Design the lowest piece of a small racing quadcopter frame. It closes the joint under four flat arms, whose inner ends meet above it without being joined to each other. Datum: frame centre, X forward, Y left.

- M3 countersunk screws (heads 6.72 mm across, 90 degrees) come from below at ±20.5, ±20.5.
- The builder's board screws, of the same type, come up on 30.5 and 20 mm squares.
- Four 3 mm m6 dowels, 6 mm long, at ±13, ±4, must be held here and stand at least 2.5 mm into the arms.
- A battery lies flat underneath on a 15 mm strap. The strap may rise above the plate only where |x| is under 8.5 and |y| over 12.9.

Each motor lifts 12 N at ±84.3, ±68.3; the battery pulls 20 N; a knock puts 220 N sideways on one dowel. It must insulate, be light and cheap. 2,000 a year.

The arms don't join, so this plate carries the bending across the centre: two motors give 24 × 84.3 = 2,023 N mm. I rout it from phenolic laminate, which is light, cheap and insulating.

The outline is a four-pointed star, with a 5 mm radius round each outer screw and hollow sides of 26 mm radius. At the middle it is 35.5 mm wide, or 31.1 mm after two strap slots. At 3 mm thick the stress is 2,023 / (31.1 × 9 / 6) = 43 MPa, against about 100 MPa at break. At 2 mm it would be 98.

Twelve countersinks sink every screw head flush under the battery. The dowel holes are reamed to 2.97 mm for a press fit; above their lead-in a knock gives 220 / (3 × 2.7) = 27 MPa.

The strap slots are 16 x 2.2 mm, 28 mm apart. Outside each, 2.65 mm of sheet takes the pull. Cutting with the underside up reaches every countersink in one setting.

The part in CadQuery (millimetres):

```python
"""Bottom plate. Closes the sandwich under the arms' roots. The battery lies flat under it, on a strap that is woven through the two slots."""

import math
import cadquery as cq

BOTTOM_T = 3  # takes the leverage of the arms' roots
M3_HOLE = 3.2  # ISO 273, fine
LEAD_IN = 0.3  # on the dowels' holes, at the underside, where the dowels are pressed in
POST_PITCH = 41
STACK_PITCHES = (30.5, 20)  # the two standard flight controller patterns, M3
DOWEL_X, DOWEL_Y = 13, 4  # 18 from the arm's screw
DOWEL_SEAT = 2.97  # reamed in the bottom plate, a press fit
BOTTOM_EAR_R = 5
BOTTOM_SIDE_R = 26
BATTERY_SLOT_L = 16  # for a 15 mm battery strap
STRAP_SLOT_W = 2.2
STRAP_SLOT_PITCH = 28
THREAD_D = 3
SUNK_HEAD_D = 2.24 * THREAD_D  # 90 degrees
POST_XY = POST_PITCH / 2

# A four-pointed star
reach = BOTTOM_EAR_R + BOTTOM_SIDE_R  # from an ear's centre to a hollow side's centre
aside = math.sqrt(reach**2 - POST_XY**2)
near = POST_XY - POST_XY * BOTTOM_EAR_R / reach  # the ears meet the sides at (near, far) and (far, near)
far = POST_XY + aside * BOTTOM_EAR_R / reach
tip = POST_XY + BOTTOM_EAR_R * math.sqrt(0.5)
waist = POST_XY + aside - BOTTOM_SIDE_R

plate = (
    cq.Workplane("XY")
    .moveTo(far, near)
    .threePointArc((tip, tip), (near, far))
    .threePointArc((0, waist), (-near, far))
    .threePointArc((-tip, tip), (-far, near))
    .threePointArc((-waist, 0), (-far, -near))
    .threePointArc((-tip, -tip), (-near, -far))
    .threePointArc((0, -waist), (near, -far))
    .threePointArc((tip, -tip), (far, -near))
    .threePointArc((waist, 0), (far, near))
    .close()
    .extrude(BOTTOM_T)
)
plate = (
    plate.faces("<Z")
    .workplane(origin=(0, 0, 0))
    .rarray(1, STRAP_SLOT_PITCH, 1, 2)
    .slot2D(BATTERY_SLOT_L, STRAP_SLOT_W)
    .cutThruAll()
)
for pitch in (POST_PITCH, *STACK_PITCHES):
    plate = (
        plate.faces("<Z")
        .workplane(origin=(0, 0, 0))
        .rarray(pitch, pitch, 2, 2)
        .cskHole(M3_HOLE, SUNK_HEAD_D, 90)
    )
plate = (
    plate.faces("<Z")
    .workplane(origin=(0, 0, 0))
    .rarray(2 * DOWEL_X, 2 * DOWEL_Y, 2, 2)
    .cskHole(DOWEL_SEAT, DOWEL_SEAT + 2 * LEAD_IN, 90)
)

result = plate
```
